- Job: trip a roller-lever switch that travels on a lift trolley inside a hollow steel mast. One bracket serves each end of travel.
- Datum: centre of a vertical slot, 5.5 mm wide, in the mast's 3 mm rear wall. The bracket lies on the wall's inside; only the outside can be reached with a tool.
- The roller must meet a flat face 90 mm beyond the datum, square to the travel, and then press on for 24 mm.
- The roller is 8 mm wide. It runs 25 to 33 mm to the inner side of the datum, and its lever begins right beside it, further in. The trolley's play can shift both by 1.1 mm to either side. Its axis is 10 mm from the wall at first contact and 21 mm when fully pressed.
- On the outer side, a rail's edge runs parallel to the travel, 10 mm from the datum and 15 to 19 mm from the wall. At the upper end of travel the rail stops 39 mm beyond the datum.
- On the inner side, the wall's long opening for the trolley, 50 mm wide, begins 35 mm from the datum.
- Push from the roller: under 20 N.
- 600 needed each year.

The wall can only be reached from outside, so the bracket carries the thread: M5 tapped straight into 4 mm S235, five turns, which is ample for 20 N. The screw comes through the wall's slot, and the bracket slides along it for setting.

One fold makes an L. The leg lies on the wall and the tab stands off it with its face 90 mm from the screw. The leg stops 18 mm to the inner side, 7 mm short of the roller's path. From there only a tongue of the tab reaches on, to 30 mm, and stays 3 mm short of the lever. The trolley's play takes up to 1.1 mm of that, so the lever keeps at least 1.9 mm clear, and at least 3.9 mm of the roller's width still meets the tongue. A tongue to 32.5 mm would meet more of the roller, but the play could bring the lever 0.6 mm over its end, which would then catch it. The tongue spans 10 to 32 mm from the wall, which covers the roller's axis from first contact to full press.

The roller pushes beside the screw and tries to turn the bracket toward the rail. The leg lies behind the rail and cannot meet it, but the tab's outer edge ends 0.3 mm from the rail. At the lower end of travel the rail so keeps the bracket square, and one screw is enough. At the upper end the rail stops 51 mm short of the tab, and only the screw's grip holds the bracket; if that slips, the tab can swing clear of the roller and the switch no longer stops the lift. The mast's designer is therefore asked to run that rail 60 mm further, to 5 mm past the tab, before the bracket is used there; the other rail keeps its length. Tightening the screw turns the tab away from the rail, so a finger through the wall's long opening holds it there meanwhile. The piece is laser-cut, folded, tapped, tumbled and zinc-plated.

The model, in FreeCAD, shows neither the rail nor its extension:

```python
"""Limit bracket. About its screw, on the inside of the mast's rear wall; its tab lies above, and the tab's edge toward -y is the one that meets the rail."""

import math
import FreeCAD as App
import Part
from FreeCAD import Vector

SWITCH_T = 16
MAST_W = 206
MAST_T = 3
MAST_IN = MAST_W / 2 - MAST_T
RAIL_H = 30
WEB_T = 12
LIMIT_Y = 60
LIMIT_TAB = 90


def block(x0, x1, y0, y1, z0, z1):
    return Part.makeBox(x1 - x0, y1 - y0, z1 - z0, Vector(x0, y0, z0))


t, edge, wide = 4, MAST_IN - RAIL_H - LIMIT_Y - 0.3, 18
top = LIMIT_TAB + t
bend = Vector(-2 * t, -edge, top - 2 * t)  # centre of both bend radii
diagonal = Vector(math.sqrt(0.5), 0, math.sqrt(0.5))

# Section of the folded sheet
outer = [bend + Vector(2 * t, 0, 0), bend + diagonal * (2 * t), bend + Vector(0, 0, 2 * t)]
inner = [bend + Vector(0, 0, t), bend + diagonal * t, bend + Vector(t, 0, 0)]
foot_out, foot_in = Vector(0, -edge, -14), Vector(-t, -edge, -14)
tip_out, tip_in = Vector(-32, -edge, top), Vector(-32, -edge, LIMIT_TAB)
section = Part.Wire([
    Part.LineSegment(foot_out, outer[0]).toShape(),
    Part.Arc(*outer).toShape(),
    Part.LineSegment(outer[2], tip_out).toShape(),
    Part.LineSegment(tip_out, tip_in).toShape(),
    Part.LineSegment(tip_in, inner[0]).toShape(),
    Part.Arc(*inner).toShape(),
    Part.LineSegment(inner[2], foot_in).toShape(),
    Part.LineSegment(foot_in, foot_out).toShape(),
])

bracket = Part.Face(section).extrude(Vector(0, wide + edge, 0))
tongue = block(-32, -10, wide, LIMIT_Y - WEB_T / 2 - SWITCH_T - 8, LIMIT_TAB, LIMIT_TAB + t)  # the tongue ends 3 short of the lever, for the trolley's play
bracket = bracket.fuse(tongue).removeSplitter()
bracket = bracket.cut(Part.makeCylinder(5 / 2, 3 * t, Vector(-2 * t, 0, 0), Vector(1, 0, 0)))

result = bracket
Part.show(result)
```
